- A cargo drone stands on tubular legs. This piece ties the left and right legs together at the rear and carries a rear-facing camera.
- Datum: the midpoint between the legs.
- Legs: round, 35 mm across, with centres 235.7 mm to each side at this height. An M6 bolt comes through each one, square to the piece; its lock nut must be reached from the other side.
- Camera: 0.42 kg, hangs below the middle on a flat pad of 80 × 25 mm, parallel to the bolts, with two M5 threads 30 mm to each side.
- Load: the legs lean outward and spread with 130 N when the aircraft stands; allow 500 N for landing.
- Rain, mud, −20 to 40 °C.
- 1,000 a year.

Strength hardly matters: 500 N on a 25 × 25 × 2 square tube is under 30 MPa beside the bolt holes, though the legs pull 30 mm off its middle. Fastening decides the section. A square tube gives the camera's pad a face as wide as itself, flat over the 19 mm between its round corners, and leaves 21 mm inside for an M6 nut.

Each bolt clamps only the wall next to the leg, through a 6.6 hole. The opposite wall has a 16 mm hole, so that a socket reaches the nut and the tube isn't crushed. The camera's screws work the same way: 5.5 holes below, and 10 mm holes above to let the heads and the key through.

The tube is 516 long, which leaves 22 beyond each bolt. It is 6061-T6, sawn from stock and drilled in a jig, so it needs no die or mould.

CAD program (CadQuery, mm):

```python
"""Leg brace. x runs from leg to leg, and the camera hangs toward -z.

The origin is the middle of the tube; the datum, midway between the legs' centres, lies at y = 30."""

import math
import cadquery as cq

CLEAR = {3: 3.4, 4: 4.5, 5: 5.5, 6: 6.6, 8: 9.0, 10: 11.0, 12: 12.5}
SIDES = (1, -1)


def sin(a):
    return math.sin(math.radians(a))


def cos(a):
    return math.cos(math.radians(a))


SHAFT_XY = 945  # rotor shafts from the middle, along and across
ARM_ANGLE = 55  # arms from the centre line
ARM = 830  # fold pivot to rotor shaft
PIVOT = (SHAFT_XY - ARM * cos(ARM_ANGLE), SHAFT_XY - ARM * sin(ARM_ANGLE))


def at_root(u, v):
    """A place in the frame's front left corner: u along the arm from its pivot, v across it."""
    return PIVOT[0] + u * cos(ARM_ANGLE) - v * sin(ARM_ANGLE), PIVOT[1] + u * sin(ARM_ANGLE) + v * cos(ARM_ANGLE)


FORK_BASE = -70
LEG_U = -34  # the leg's top from the corner block's face
LEG_TOP = at_root(FORK_BASE + LEG_U, 0)
LEG_KNEE, FOOT_Z = -190, -672
FOOT_Y = 305
BRACE = 25
BRACE_WALL = 2
BRACE_Z = -405


def leg_y(z):
    return LEG_TOP[1] + (FOOT_Y - LEG_TOP[1]) * (z - LEG_KNEE) / (FOOT_Z - LEG_KNEE)


BRACE_Y = leg_y(BRACE_Z)
BRACE_END = round(BRACE_Y + 22)
BRACE_HOLES = [("XZ", BRACE_Y, (16, CLEAR[6])),  # a socket reaches the nut
               ("XY", 30, (10, CLEAR[5]))]
side = BRACE
wall = BRACE_WALL
end = BRACE_END
holes = BRACE_HOLES

bore = (
    cq.Workplane("XY")
    .box(2 * end, side - 2 * wall, side - 2 * wall)
    .edges("|X")
    .fillet(1)
)
tube = (
    cq.Workplane("XY")
    .box(2 * end, side, side)
    .edges("|X")
    .fillet(wall + 1)
    .cut(bore)
)

for plane, x, diameters in holes:
    for s, d in zip(SIDES, diameters):
        drill = (
            cq.Workplane(plane)
            .workplane(offset=s * side / 2)
            .pushPoints([(x, 0), (-x, 0)])
            .circle(d / 2)
            .extrude(-s * (wall + 1))
        )
        tube = tube.cut(drill)

result = tube
```
